A cable conduit crosses over the elbow of a robot arm. It must be held above a swinging lever so that it doesn't chafe.

Datum: midway between two M6 threads, 32 mm apart and level, in the lever's outer face. Directions: up, and inward through the lever.
- The lever is 20 mm thick, and its top edge rises to 19 mm above the datum near the threads.
- The conduit's snap holder stands on a level seat, 45 to 52 mm above the datum and centred 26 mm inward. Its foot is 24 × 20 mm, set at 45°.
- One M6 screw holds it, with a lock nut beneath.
- The conduit's middle lies 20 mm above that seat and may pull 50 N in any direction.
- Edges near the conduit must not cut it.
- 300 a year.

The holder's seat lies square to the screwed face, so one bend does the job. A flat blank of 3 mm S235 is laser cut with its holes and folded once, with a 3 mm inside radius.

The upright leg puts the seat 48 mm above the screws. The other leg runs 46 mm inward over the lever, with the holder's hole 26 mm in. About 26 mm stays free under it, enough for the lock nut and a spanner.

The bracket is 56 mm wide, which gives the two screws room and makes it stiff sideways. A 50 N pull on the conduit, 68 mm above the screws, bends the plate with 3.4 N m at the screw line. With two 6.6 mm holes taken out there, that is 53 MPa. The corners are rounded to 8 mm for the conduit's sake. That rounds them only in outline: left as the laser cuts them, the plate's edges would be sharp and could cut the conduit where it crosses them. So before the blank is folded, its outline is chamfered by 0.4 mm all round, on both faces.

CAD program (OpenSCAD, mm):

```openscad
// Arch bracket. The origin is the brief's datum; up is +Y, and inward is -Z.

$fn = 96;

ARCH_W = 56;
ARCH_H = 45;
ARCH_REACH = 46;
BRACKET_T = 3;
EDGE_BREAK = 0.4;  // the outline's cut edges are chamfered by so much on both faces, for the conduit's sake
PLAIN_HOLE = 6.6;  // M6
ARCH_SCREWS = [-16, 16];
ARCH_FOOT = 12;    // from the screws to the lower edge
ARCH_HOLDER = 26;  // from the upright to the holder
CORNER_R = 8;

t = BRACKET_T;
eps = 0.01;

// The sheet's cross-section, at its distance from the bend's axis
module section() {
    w = ARCH_W / 2;
    c = EDGE_BREAK;
    polygon([
        [t, -w + c], [t + c, -w], [2 * t - c, -w], [2 * t, -w + c],
        [2 * t, w - c], [2 * t - c, w], [t + c, w], [t, w - c]
    ]);
}

// A rounded corner of the sheet, with both edges chamfered
module corner() {
    cylinder(r = CORNER_R - EDGE_BREAK, h = t);
    translate([0, 0, EDGE_BREAK])
        cylinder(r = CORNER_R, h = t - 2 * EDGE_BREAK);
}

// A flat leg that runs from the bend along -Y
module leg(length) {
    hull() {
        rotate([90, 0, 0])
            linear_extrude(eps)
                section();
        for (side = [-1, 1])
            translate([t, CORNER_R - length, side * (ARCH_W / 2 - CORNER_R)])
                rotate([0, 90, 0])
                    corner();
    }
}

// The bent sheet, with the bend's axis on Z
module sheet() {
    rotate_extrude(angle = 90)
        section();
    leg(ARCH_REACH - t);
    rotate([0, 0, 90])
        mirror([0, 1, 0])
            leg(ARCH_H - t + ARCH_FOOT);
}

difference() {
    translate([0, ARCH_H - t, -t])
        rotate([90, 0, 90])
            sheet();

    for (x = ARCH_SCREWS)
        translate([x, 0, -eps])
            cylinder(d = PLAIN_HOLE, h = t + 2 * eps);

    translate([0, ARCH_H - eps, -ARCH_HOLDER])
        rotate([-90, 0, 0])
            cylinder(d = PLAIN_HOLE, h = t + 2 * eps);
}
```
